Screwed into a gripper's G1/4 port (10 mm deep, 22 mm spot face, entry chamfer up to 14 mm), this part carries a rubber suction cup, passes its air and takes 5 N·m from an open spanner. Measured down from the spot face, the cup's collar, 27.5 mm across at its top, starts at 6 mm; its funnel narrows from 20.3 mm there to 14.8 mm at 13.9 mm, then opens into an 18.5 mm pocket, and the work can come up to about 16.7 mm under a 100 N press but must not be touched. The cup goes on by hand and must stay on under 140 N, helped by a plastic ring round its neck, from 9.7 to 13.7 mm down, that keeps the rubber from stretching; a 13 × 2 mm O-ring seals the face, and the port end holds a 6.3 × 0.32 mm mesh disc under a pressed sleeve, 6.56 mm outside and 2.8 mm high with a 7.5 × 0.38 mm rim. Make 20,000 a year, each under 15 g, for slightly oily indoor air.

Everything here is round about one axis except the spanner flats, so it is turned from bar. Aluminium keeps it near 13 g, where brass would be about 40 g; anodising protects it.

A 9 mm stud clears the port's bottom by 1 mm, and a 21.2 mm land stops on the spot face. The O-ring groove begins at 13.3 mm, just outside the thread, so an end mill can reach it; 1.5 mm of depth squeezes the cord by a quarter.

Below the 28 mm body, a conical spigot fills the funnel and ends straight at 15.5 mm, 0.7 mm over the rubber's narrow end, to seal. An 18.5 mm flange with a rounded nose slides in and catches. It ends 15.5 mm down, about 1.2 mm short of the work at its closest. A 12.5 mm hollow lightens the spigot and leads to a 5 mm air hole. In the stud, a 6.5 mm bore grips the sleeve, and a shoulder stops its rim.

The model, in OpenSCAD:

```openscad
// Fitting. Stud, body and spigot in one turned piece; the origin is the middle of the seat.

$fn = 96;

THREAD_D = 13.157;
STUD_L = 9;
THREAD_L = 6.5;  // a pipe stud's length: just under five turns, for 3 to 5 N m
RELIEF_D = 11.4;
BODY_D = 28;
BODY_H = 6;
FLATS = 22;  // DIN 475 flats; under a wide holder they take a thin spanner, 6 mm at most
LAND_D = 21.2;
CONE_H = 2.3;
BREAK = 0.2;  // the body's edge that bears on the rubber
RECESS_BORE = 13.3;
RECESS_D = 18.1;
RECESS_DEPTH = 1.5;  // the O-ring is squeezed by a quarter and fills 83% of the groove
SPIGOT_TOP_D = 21;  // a cone that fills the neck's funnel and steadies it
SPIGOT_D = 15.5;
SPIGOT_L = 8.2;
SPIGOT_R = 0.4;
SEAL_L = 1.5;  // the spigot's straight end, on which the neck seals
FLANGE_D = 18.5;  // lies just under the ring round the cup's neck, and ends about 1.2 short of the work at its closest, so that only rubber meets the work
FLANGE_T = 1.3;
FLANGE_R = 0.5;
NOSE_R = 0.7;  // the flange's rounded nose slides down the funnel
HOLLOW_D = 12.5;  // lightens the spigot
HOLLOW_DEPTH = 10;
HOLLOW_CHAMFER = 0.5;
DRILL_POINT = 118;
AIR_D = 5;  // air passage, through the stud and the sleeve's floor
MOUTH_D = 8;  // counterbore for the sleeve's rim: its shoulder is the press stop, and keeps the force off the mesh
SLEEVE_H = 2.8;
SLEEVE_T = 0.38;
FILTER_SEAT_D = 6.5;  // bored H7, with a lead-in that clears the rim's bend
SEAT_CHAMFER = 0.3;
MESH_WIRE = 0.16;
END_Z = -(BODY_H + SPIGOT_L + FLANGE_T);
THREAD_CHAMFER = (THREAD_D - RELIEF_D) / 2;
HOLLOW_POINT = HOLLOW_D / 2 / tan(DRILL_POINT / 2);
MESH_T = 2 * MESH_WIRE;
FILTER_DEPTH = SLEEVE_H + MESH_T;
eps = 0.01;

// Points on an arc about c, from angle a to angle b.
function arc(c, r, a, b, steps = 16) =
    [for (i = [0:steps])
        let (t = a + (b - a) * i / steps)
        c + r * [cos(t), sin(t)]];

// The modules below draw half sections: x is the radius, y the height.

// body with its conical top
module body() {
    polygon([
        [0, -BODY_H],
        [BODY_D / 2 - BREAK, -BODY_H],
        [BODY_D / 2, -BODY_H + BREAK],
        [BODY_D / 2, -CONE_H],
        [LAND_D / 2, 0],
        [0, 0]
    ]);
}

// O-ring groove
module groove() {
    translate([RECESS_BORE / 2, -RECESS_DEPTH])
        square([(RECESS_D - RECESS_BORE) / 2, RECESS_DEPTH + eps]);
}

// stud: relief and thread
module stud() {
    polygon([
        [0, -eps],
        [RELIEF_D / 2, -eps],
        [RELIEF_D / 2, STUD_L - THREAD_L],
        [THREAD_D / 2, STUD_L - THREAD_L + THREAD_CHAMFER],
        [THREAD_D / 2, STUD_L - THREAD_CHAMFER],
        [RELIEF_D / 2, STUD_L],
        [0, STUD_L]
    ]);
}

// spigot, with a fillet where its cone meets the body
module spigot() {
    back = END_Z + FLANGE_T;
    lean = atan((SPIGOT_TOP_D - SPIGOT_D) / 2 / (SPIGOT_L - SEAL_L));
    fillet_x = SPIGOT_TOP_D / 2 + SPIGOT_R / tan(45 + lean / 2);
    polygon(concat(
        [[0, END_Z], [SPIGOT_D / 2, END_Z], [SPIGOT_D / 2, back + SEAL_L]],
        arc([fillet_x, -BODY_H - SPIGOT_R], SPIGOT_R, 180 - lean, 90),
        [[0, -BODY_H / 2]]
    ));
}

// the spigot's flange
module flange() {
    back = END_Z + FLANGE_T;
    polygon(concat(
        [[0, END_Z]],
        arc([FLANGE_D / 2 - NOSE_R, END_Z + NOSE_R], NOSE_R, -90, 0),
        arc([FLANGE_D / 2 - FLANGE_R, back - FLANGE_R], FLANGE_R, 0, 90),
        [[0, back]]
    ));
}

module bore() {
    polygon([
        // hollow in the spigot
        [-eps, END_Z - eps],
        [HOLLOW_D / 2 + HOLLOW_CHAMFER + eps, END_Z - eps],
        [HOLLOW_D / 2, END_Z + HOLLOW_CHAMFER],
        [HOLLOW_D / 2, END_Z + HOLLOW_DEPTH],
        // air passage, filter seat with its lead-in, and counterbore for the rim
        [AIR_D / 2, END_Z + HOLLOW_DEPTH + HOLLOW_POINT * (1 - AIR_D / HOLLOW_D)],
        [AIR_D / 2, STUD_L - FILTER_DEPTH],
        [FILTER_SEAT_D / 2, STUD_L - FILTER_DEPTH],
        [FILTER_SEAT_D / 2, STUD_L - SLEEVE_T - SEAT_CHAMFER],
        [FILTER_SEAT_D / 2 + SEAT_CHAMFER, STUD_L - SLEEVE_T],
        [MOUTH_D / 2, STUD_L - SLEEVE_T],
        [MOUTH_D / 2, STUD_L + eps],
        [-eps, STUD_L + eps]
    ]);
}

difference() {
    rotate_extrude()
        difference() {
            union() {
                body();
                stud();
                spigot();
                flange();
            }
            groove();
            bore();
        }
    // spanner flats
    for (a = [0, 180])
        rotate([0, 0, a])
            translate([-BODY_D / 2, FLATS / 2, -BODY_H - eps])
                cube([BODY_D, BODY_D, BODY_H + 2 * eps]);
}
```
